This is the lower half of a steering housing on a rover; four a year. Axes are right-handed: x from the steering axis to the wheel, z above ground. The upper half, 100 mm square with 15 mm corners, ends at z = 149 with an 84 mm register 2.5 mm deep and M5 threads at x, y = ±36. The steering motor hangs in, 45 mm across down to z = 97.5, with a 20 mm brake to 77.5. At x = 50 a wheel hub takes M5 at y = ±22, z = 106, and its motor's 20 mm brake enters at z = 130, its plug below. The wheel presses up with 520 N, 85 mm outside that face. At y = -50 a cable box needs a 20 mm port at x = -20, z = 118, with M4 18 mm above and below. At x = -50 a 56 × 50 mm service cover is centred on z = 118, with M3 at its corners. Keep above z = 60, and keep sand out.

Three faces carry seats and the inside takes one motor and the brake of another, so I mill it from a solid 6061 block; at four a year nothing else pays.

An 80 mm bore clears the 45 mm motor and leaves 10 mm of wall in the middle of the flats and over 15 mm at the threads in them. Only the brake reaches deeper, so the floor stays at z = 86 and a 34 mm sump goes down to 73, with 1.5 mm under the brake. That keeps the housing high off the ground.

The wheel's load tips the hub outward at its foot, and the two screws here take the pull: 520 N × 85 mm / 48 mm / 2 = 460 N each, with 10 mm of thread.

A 2 mm spigot centres the pan in the upper half. Four M5 come from below, sunk 33 mm so that 40 mm screws do. The 36 mm opening for the wheel's brake sits at z = 126, a little low, to pass its plug as well. Through a 34 mm opening opposite, the steering motor is plugged in.

CAD program (CadQuery, mm):

```python
"""Mirrored steering pan."""

import math
import cadquery as cq


def corners_of(half_x, half_y, x=0, y=0):
    return [(x + i * half_x, y + j * half_y) for i in (-1, 1) for j in (-1, 1)]


PITCH = {3: 0.5, 4: 0.7, 5: 0.8, 6: 1, 8: 1.25}
TAP_DRILL = {3: 2.5, 4: 3.3, 5: 4.2, 6: 5, 8: 6.8}
CLEARANCE = {3: 3.4, 4: 4.5, 5: 5.5, 6: 6.6, 8: 9}
COUNTERBORE = {3: 6.5, 4: 8, 5: 10, 6: 11, 8: 15}
WIDE_PLAY = 0.1
WHEEL_R = 130
TAIL_PORT_D, TAIL_PORT_Z = 36, 126  # room for the wheel's brake and plug
HUB_PLATE_BOLTS = corners_of(22, 24)
BOX_W = 100
BOX_CHAMFER = 15
BOX_BOTTOM = 86
BOX_SEAM = 149
BOX_REGISTER_D = 84
BOX_BOLTS = corners_of(36, 36)
PORT_Z, PORT_D, PAN_ROOM_D, SUMP_D, SUMP_Z, COVER_HOLE_D = 118, 20, 80, 34, 73, 34  # for the motors, their brakes and cables
COVER_SCREWS = corners_of(22, 19)
COVER_AT = cq.Plane(origin=(-BOX_W / 2, 0, PORT_Z), xDir=(0, -1, 0), normal=(-1, 0, 0))
JUNCTION_X = -20
JUNCTION_SCREWS = [(0, -18), (0, 18)]


def rod(d, z0, z1):
    return cq.Workplane("XY", origin=(0, 0, z0)).circle(d / 2).extrude(z1 - z0)


def tapped(seat, spots, size, grip):
    """A blind thread for a screw that enters by grip, with the pilot hole beyond it."""
    r, thread = TAP_DRILL[size] / 2, math.ceil(grip + 1.5 * PITCH[size])
    pilot = math.ceil(thread + 2 * PITCH[size])
    tip = pilot + r * math.tan(math.radians(20))
    cutter = (
        cq.Workplane("XZ")
        .polyline([(0, 0), (size / 2, 0), (size / 2, -thread), (r, -thread), (r, -pilot), (0, -tip)])
        .close()
        .revolve(360, (0, 0, 0), (0, 1, 0))
        .val()
    )
    return seat.pushPoints(spots).eachpoint(lambda place: cutter.moved(place), useLocalCoordinates=True)


def make_steering_pan():
    pan = (
        cq.Workplane("XY", origin=(0, 0, BOX_BOTTOM))
        .rect(BOX_W, BOX_W)
        .extrude(BOX_SEAM - BOX_BOTTOM)
        .edges("|Z")
        .chamfer(BOX_CHAMFER)
        .union(rod(BOX_REGISTER_D - WIDE_PLAY, BOX_SEAM, BOX_SEAM + 2))
        .union(rod(SUMP_D, SUMP_Z, BOX_BOTTOM))
        .cut(rod(PAN_ROOM_D, BOX_BOTTOM + 3, BOX_SEAM + 2))
        .cut(rod(SUMP_D - 8, SUMP_Z + 3, BOX_SEAM))
    )

    bolts = cq.Workplane("XY", origin=(0, 0, BOX_BOTTOM)).pushPoints(BOX_BOLTS)
    pan = pan.cut(bolts.circle(CLEARANCE[5] / 2).extrude(BOX_SEAM - BOX_BOTTOM))
    pan = pan.cut(bolts.circle(COUNTERBORE[5] / 2).extrude(BOX_SEAM - BOX_BOTTOM - 30))

    hub = cq.Workplane("YZ", origin=(BOX_W / 2, 0, WHEEL_R))
    pan = pan.cut(tapped(hub, [(y, z) for y, z in HUB_PLATE_BOLTS if z < 0], 5, 10))
    tail = cq.Workplane("YZ", origin=(BOX_W / 2, 0, TAIL_PORT_Z))
    pan = pan.cut(tail.circle(TAIL_PORT_D / 2).extrude(-16))

    pan = pan.cut(cq.Workplane(COVER_AT).circle(COVER_HOLE_D / 2).extrude(-16))
    pan = pan.cut(tapped(cq.Workplane(COVER_AT), COVER_SCREWS, 3, 6))

    junction = cq.Workplane("XZ", origin=(JUNCTION_X, -BOX_W / 2, PORT_Z))
    pan = pan.cut(junction.circle(PORT_D / 2).extrude(-26))
    return pan.cut(tapped(junction, JUNCTION_SCREWS, 4, 7))


result = make_steering_pan()
```
